- Purpose: the way back for a row of recirculating 3 mm steel balls through an aluminium carriage.
- It lies in a plain 4.7 mm bore, 70 mm long. A plastic cap closes each end and must carry no endwise load from it.
- The ball channel in the caps is 3.3 mm across.
- Grease enters through a 2.5 mm drilling that crosses the bore, centred 6 mm from mid-length towards one end.
- The sleeve may turn in its bore, but grease must always reach the balls.
- Balls pass at about 0.25 m/s, unloaded.
- 2,400 pieces a year.

Balls running straight in the aluminium bore would wear it and rattle. A plastic liner is quieter and carries no real load, so a thin acetal tube is enough.

The bore is 3.3 mm, to meet the channel in the caps without a step. The outside is 4.6 mm, which slides into the 4.7 mm bore and leaves a wall of 0.65 mm. At 69.5 mm long it has 0.5 mm of end play between the caps. Acetal grows by about 0.11 mm per metre and kelvin, aluminium by 0.023, so over 70 mm the sleeve gains 0.006 mm per kelvin on its bore. With only 0.1 mm of play, 16 K of warming would use it up, and the sleeve would push on the caps. Now 40 K takes 0.24 mm of the 0.5 mm of play, the rest is for moisture and the cut length, and a 3 mm ball rolls over such a gap.

The sleeve can turn, so one hole could end up facing away from the grease. A neck 4.3 mm across and 4 mm wide therefore runs all round it at the drilling. Two cross holes of 1.5 mm make four ports in the neck, and grease reaches them at any angle. But the sleeve also goes in end for end, and then a single neck would lie 6 mm on the wrong side of mid-length, the full outside would cover the drilling, and the balls would get next to no grease. So there is a second neck with the same four ports, 6 mm to the other side of mid-length, and either way round is right.

It is turned from acetal tube, which already has the long bore, then necked, parted off and cross drilled.

The part in FreeCAD (millimetres):

```python
"""Return sleeve. Shut in by the return caps; whichever way round it goes in and however it is turned, a port in one of its two necks lies open to the grease feed."""

import FreeCAD as App
import Part
from FreeCAD import Vector

BALL_WAY = 3.3
SLEEVE_D = 4.6
SLEEVE_NECK = 4.3
SLEEVE_NECK_L = 4
INSERT_PLAY = 0.5  # end play of the sleeve between the return caps; acetal outgrows the aluminium
BODY_L = 70
GREASE_X = 6
GREASE_D = 1.5

X = Vector(1, 0, 0)
Y = Vector(0, 1, 0)
Z = Vector(0, 0, 1)

length = BODY_L - INSERT_PLAY
start = Vector(-length / 2, 0, 0)
sleeve = Part.makeCylinder(SLEEVE_D / 2, length, start, X)
sleeve = sleeve.cut(Part.makeCylinder(BALL_WAY / 2, length, start, X))

for x in (-GREASE_X, GREASE_X):  # a neck for either way round
    neck_start = Vector(x - SLEEVE_NECK_L / 2, 0, 0)
    ring = Part.makeCylinder(SLEEVE_D, SLEEVE_NECK_L, neck_start, X)
    ring = ring.cut(Part.makeCylinder(SLEEVE_NECK / 2, SLEEVE_NECK_L, neck_start, X))
    sleeve = sleeve.cut(ring)
    for axis in (Y, Z):
        port_start = Vector(x, 0, 0) - axis * (SLEEVE_D / 2)
        sleeve = sleeve.cut(Part.makeCylinder(GREASE_D / 2, SLEEVE_D, port_start, axis))

result = sleeve.removeSplitter()
Part.show(result)
```
